The head of a glass lifter tilts on a pin at the boom's nose. Two side plates join that hinge to the lugs that carry the pane. Design the plate; 400 a year.

Datum is the nose pin, x toward the machine, z up, with the pane upright. The hinge turns in a tube of 57.15 mm outside diameter. Two links pull on a 25 mm pin at x −34, z 98. They move between the plates, up to 35 mm from the middle, and the nose's own plates stand 57 mm from the middle. The link pin must be kept from turning or drifting, with nothing beyond the plates' outer faces.

The lugs run between the plates from x −62 and widen in front of them at x −100. The lower lug spans z −57 to −25, and the upper one z 55 to 74. The pane's moment is 3.5 kN m, and the links' shortest lever is 62 mm. Site weather.

The links pull with 3,500 / 0.062 = 56 kN, or 28 kN on each plate. Between links and nose there are 22 mm, and 19.05 mm plate of S355 fits with room to move.

The outline is laser-cut round its three jobs. A 44 mm radius leaves 15 mm of steel round the 57.45 mm hole for the hinge tube. A horn of 28 mm radius surrounds the link pin. The front edge at x −100 is straight and covers both lugs, so each has a long weld.

The pin bears on 25 × 19 mm, which makes 59 MPa. To keep it flush, an M8 hole is tapped from the horn's rim to the pin, at mid thickness, for a screw whose point enters the pin. Even with that hole taken off, the eye's section is about 466 mm², and the pull gives 61 MPa. The pin holes are reamed in line after welding.

The part in OpenSCAD (millimetres):

```openscad
// Knuckle side, drawn flat from the nose pin: y here is the brief's z, and z runs through the plate's thickness.

$fn = 180;

T19 = 19.05;
T32 = 31.75;
INCH = 25.4;
WELD_PLAY = 0.3;  // added to a cut hole that takes a welded boss
LINK_PIN_D = 25;
BOSS_D = 2.25 * INCH;
HORN_R = 104;
HORN_ANGLE = 109;
HORN_END = 28;
HORN_SCREW_ANGLE = 60;
KNUCKLE_R = 44;
KNUCKLE_FRONT = -100;
LUG_TAIL = -62;
LUG_GAP = 80;
SWING_AT = [-210, 15];
eps = 0.1;

HORN = HORN_R * [cos(HORN_ANGLE), sin(HORN_ANGLE)];
LUG_Z = [SWING_AT[1] - LUG_GAP / 2 - T32, SWING_AT[1] + LUG_GAP / 2];

module outline() {
    hull() {
        polygon([[KNUCKLE_FRONT, LUG_Z[0]], [LUG_TAIL, LUG_Z[0]], [0, 0]]);
        circle(KNUCKLE_R);
        translate(HORN) circle(HORN_END);
        translate([KNUCKLE_FRONT + 12, LUG_Z[1] + T19 + 2]) circle(12);
    }
}

// A through hole in the plate.
module hole(centre, diameter) {
    translate([centre[0], centre[1], -eps])
        cylinder(d = diameter, h = T19 + 2 * eps);
}

// The tapped hole in a lug's rim whose screw keeps a flush pin.
module set_screw_hole(centre, angle, reach) {
    translate([centre[0], centre[1], T19 / 2])
        rotate([0, 90, angle])
            cylinder(r = 4, h = reach);
}

difference() {
    linear_extrude(T19) outline();
    hole([0, 0], BOSS_D + WELD_PLAY);
    hole(HORN, LINK_PIN_D);
    set_screw_hole(HORN, HORN_SCREW_ANGLE, HORN_END + 3);
}
```
